An emergency stop button sits on a recessed panel at the back of an indoor robot. It has to be raised, so that a palm hits the button and not the robot's skin.

Datum: the panel's outer face, at the button's axis.

- The skin stands up to 32 mm out from the panel beside the button. The mushroom's underside must clear it by at least 15 mm.
- Button: for a 22.3 mm hole, in a wall of up to 6 mm. Its collar is 29 mm across, and the mushroom's underside lies 18 mm above its seat. The body reaches 42 mm behind the seat.
- Its nut is 27 mm across flats and 5 mm thick, and is tightened from behind.
- The panel has a 22.3 mm hole on the axis, and 3.4 mm holes 25 mm to each side.
- Load: 200 N from a palm.
- The ground round the button must be yellow.
- Room: 69 mm diameter. Yearly need: 20.

The button must sit at least 32 + 15 - 18 = 29 mm out. The collar is 34 mm high, which leaves 20 mm between mushroom and skin.

It is a cup with its closed end outward, 60 mm across. The 40 mm bore leaves room for the nut, which measures 31 mm over its corners, and for a thin socket. The end wall is 5 mm thick, with the 22.3 mm hole for the button.

At 200 N, the end wall bends between the button's rim at radius 14.5 mm and the bore at 20 mm: 200 x 5.5 / (2π x 14.5) = 12 N mm per mm, or 3 MPa. The 10 mm side wall then presses straight on the panel.

The wall is also thick enough for two 4 mm holes, 8 mm deep, for M3 heat-set inserts, so the screws come from behind the panel and don't show. It is printed in yellow PETG on its closed end, which gives a clean face without paint or supports.

The model, in FreeCAD:

```python
"""Stop collar."""

import FreeCAD as App
import Part
from FreeCAD import Vector

INSERT_HOLE, INSERT_DEPTH = 4, 8  # for an M3 heat-set insert
SIDES = (1, -1)  # the two sides of the button's axis


def mirrored(*spots):
    return [(s * x, y) for x, y in spots for s in SIDES]


PANEL_HOLE = 22.3  # for 22 mm panel units
COLLAR_D, COLLAR_BORE, COLLAR_H, COLLAR_TOP = 60, 40, 34, 5  # it lifts the stop button's mushroom clear of the robot's skin
COLLAR_INSERTS = mirrored((25, 0))

part = Part.makeCylinder(COLLAR_D / 2, COLLAR_H)
top_edges = [e for e in part.Edges if abs(e.CenterOfMass.z - COLLAR_H) < 1e-4]
part = part.makeChamfer(2, top_edges)

cutters = [
    Part.makeCylinder(COLLAR_BORE / 2, COLLAR_H - COLLAR_TOP),
    Part.makeCylinder(PANEL_HOLE / 2, COLLAR_H),
]
cutters += [Part.makeCylinder(INSERT_HOLE / 2, INSERT_DEPTH, Vector(x, y, 0)) for x, y in COLLAR_INSERTS]
for cutter in cutters:
    part = part.cut(cutter)

result = part.removeSplitter()
Part.show(result)
```
